A robot's voice comes from small loudspeakers that play down through its floor. Each needs a closed volume behind it, or the sound from its back cancels the low notes. Design that enclosure.

Measured up from the seat on the floor moulding, on the speaker's axis:

- Speaker: rim 40 mm across and 2.5 mm thick, cone downward, 20 mm deep overall, 3 W.
- Seat: a ring from 36 to 40 mm in diameter.
- Two bosses level with the seat, 27.5 mm to each side, cored for 2.9 mm screws.
- Two leads of 1.2 mm leave at the top.
- Room: 45 mm in diameter, or 64 mm along the line of the screws, and 50 mm high.

The speaker is glued in before fitting. Dry indoor use, no load but the screws. We build 6,000 a year.

The job is an airtight cup that also carries the speaker. I mould it in ABS, in one piece and open below, so there is no joint to leak but the speaker's own rim.

- A recess of 40.3 mm, 2.5 mm deep, takes the rim flush. Two screws through the ears then hold the box on its bosses. These are level with the seat, so the screws don't squeeze the rim: the glue alone holds the speaker. A rim sunk by 0.1 mm stands that far off the seat, but the glue still shuts in the sound from its back.
- Behind the rim the bore is 36 to 37 mm wide and 27.5 mm deep. That is about 29 cm³ before the magnet takes its share, with 10 mm of air behind it.
- The box is 32 mm high, with 2 mm walls. The top edge is rounded by 3 mm outside and 1.2 mm inside.
- The ears are 2 mm thick and lie in the plane of the open end, so the core pulls straight out.
- The leads pass a 3 mm hole in the roof, off the middle. Glue closes it.

The model, in CadQuery:

```python
"""Speaker box."""

import math
import cadquery as cq

DRAFT = 1
COVE = 1.2
CLEAR = 3.2
SPEAKER_D = 40
SPEAKER_RIM = 2.5
BOX_BORE = 36
BOX_H = 32
BOX_WALL = 2
BOX_EAR = 27.5
BOX_LEAD_D = 3


def tan(angle):
    return math.tan(math.radians(angle))


def boss(z0, z1, d, draft=DRAFT):
    """A round boss from z0 up to z1, of diameter d at its top."""
    height = z1 - z0
    return (
        cq.Workplane("XY", origin=(0, 0, z0))
        .circle(d / 2 + height * tan(draft))
        .extrude(height, taper=draft)
    )


ears = [(BOX_EAR, 0), (-BOX_EAR, 0)]
step = SPEAKER_RIM + BOX_WALL

box = (
    cq.Workplane("XY")
    .circle(SPEAKER_D / 2 + 0.2 + BOX_WALL)
    .extrude(BOX_WALL)
    .union(cq.Workplane("XY").slot2D(2 * BOX_EAR + 8, 8).extrude(BOX_WALL))
    .union(boss(BOX_WALL, step, SPEAKER_D + 2 * BOX_WALL))
    .union(boss(step, BOX_H, BOX_BORE + 2 * BOX_WALL))
)
box = box.faces(">Z").edges().fillet(3)
box = (
    box.edges("%CIRCLE")
    .filter(lambda edge: abs(edge.Center().z - step) < 0.001)
    .sort(lambda edge: edge.Length())[0]
    .fillet(COVE)
)

rim = cq.Workplane("XY").circle((SPEAKER_D + 0.3) / 2).extrude(SPEAKER_RIM)
bore = boss(SPEAKER_RIM, BOX_H - BOX_WALL, BOX_BORE).faces(">Z").edges().fillet(COVE)
screws = cq.Workplane("XY").pushPoints(ears).circle(CLEAR / 2).extrude(BOX_WALL)
# shut round the lead by the speaker's glue
lead = (
    cq.Workplane("XY", origin=(0, -BOX_BORE / 3, BOX_H - BOX_WALL))
    .circle(BOX_LEAD_D / 2)
    .extrude(BOX_WALL)
)

result = box.cut(rim).cut(bore).cut(screws).cut(lead)
```
